A high-pressure tube joint needs a ring that seals between a stainless tube, 6.22 to 6.48 mm across and 200 HV at most, and a conical seat in cold-drawn 316. The seat opens at 8.4 mm and narrows to 6.5 mm at 20° from the axis; measured back from its mouth, a hardened gripping ring (7.1 mm nose with a 0.15 mm rounded edge) ends at 2.8 mm and its 9.5 mm flange starts at 4.4 mm, all inside a nut with a 9.8 mm core. The gripping ring pushes with up to 11.6 kN, first driving this ring into the seat, then moving 0.64 mm further into it; this ring must turn that nose inward onto the tube and never touch the flange. Water, ethanol and gases reach it at 350 bar and steam at 121 °C; 5,000 are made a year.

This ring has to yield into its seat and around the tube, yet stay stiff at the rear where the hard nose pushes. I use 316, which suits the fluids and is softer than the gripping ring, turned and bored from round bar in one chucking so that taper, bore and mouth run true.

The bore is 6.5 mm, to pass the largest tube. The nose is 7.1 mm across, so its wall is 0.3 mm: thin enough to close, without a knife edge. Its taper is 10° against the seat's 20°, so the nose makes the first contact.

The rear mouth opens to 7.7 mm at 35° and turns the gripping nose inward. A flange 9.2 mm across and 1.2 mm long backs this mouth against spreading, with 0.3 mm a side to the nut's core. At 5.1 mm long, the ring starts 1.09 mm from the other flange and keeps 0.45 mm after the 0.64 mm stroke.

The model, in CadQuery:

```python
"""Front ferrule: the sealing ring; the back ferrule is the gripping ring.

z = 0 is this ring's rear, 3.31 mm behind the seat's mouth when the nose first touches the seat.
"""

from math import radians, tan
import cadquery as cq

TUBE_BORE = 6.5  # takes 1/4 in instrument tube, 6.35 +-0.13
FRONT_D, FRONT_LENGTH, FRONT_FLANGE = 9.2, 5.1, 1.2  # the flange bears the back ferrule's cam
FRONT_NOSE, FRONT_ANGLE = 7.1, 10  # slimmer than its seat, so that the nose seals first
FRONT_ROOT = FRONT_NOSE + 2 * (FRONT_LENGTH - FRONT_FLANGE) * tan(radians(FRONT_ANGLE))
FRONT_MOUTH, MOUTH_ANGLE = 7.7, 35  # cams the back ferrule into the tube


def cone(d1, d2, angle=45):
    """Length of a cone between two diameters, at an angle to its axis."""
    return abs(d1 - d2) / 2 / tan(radians(angle))


def half_section(*corners):
    """Outline of a turned piece from (diameter, z); z runs from the rear mouth toward the nose."""
    return cq.Workplane("XZ").polyline([(d / 2, z) for d, z in corners]).close()


ferrule = half_section(
    (FRONT_MOUTH, 0), (FRONT_D, 0), (FRONT_D, FRONT_FLANGE), (FRONT_ROOT, FRONT_FLANGE),
    (FRONT_NOSE, FRONT_LENGTH), (TUBE_BORE, FRONT_LENGTH),
    (TUBE_BORE, cone(TUBE_BORE, FRONT_MOUTH, MOUTH_ANGLE)),
).revolve(360, (0, 0, 0), (0, 1, 0))

result = ferrule
```
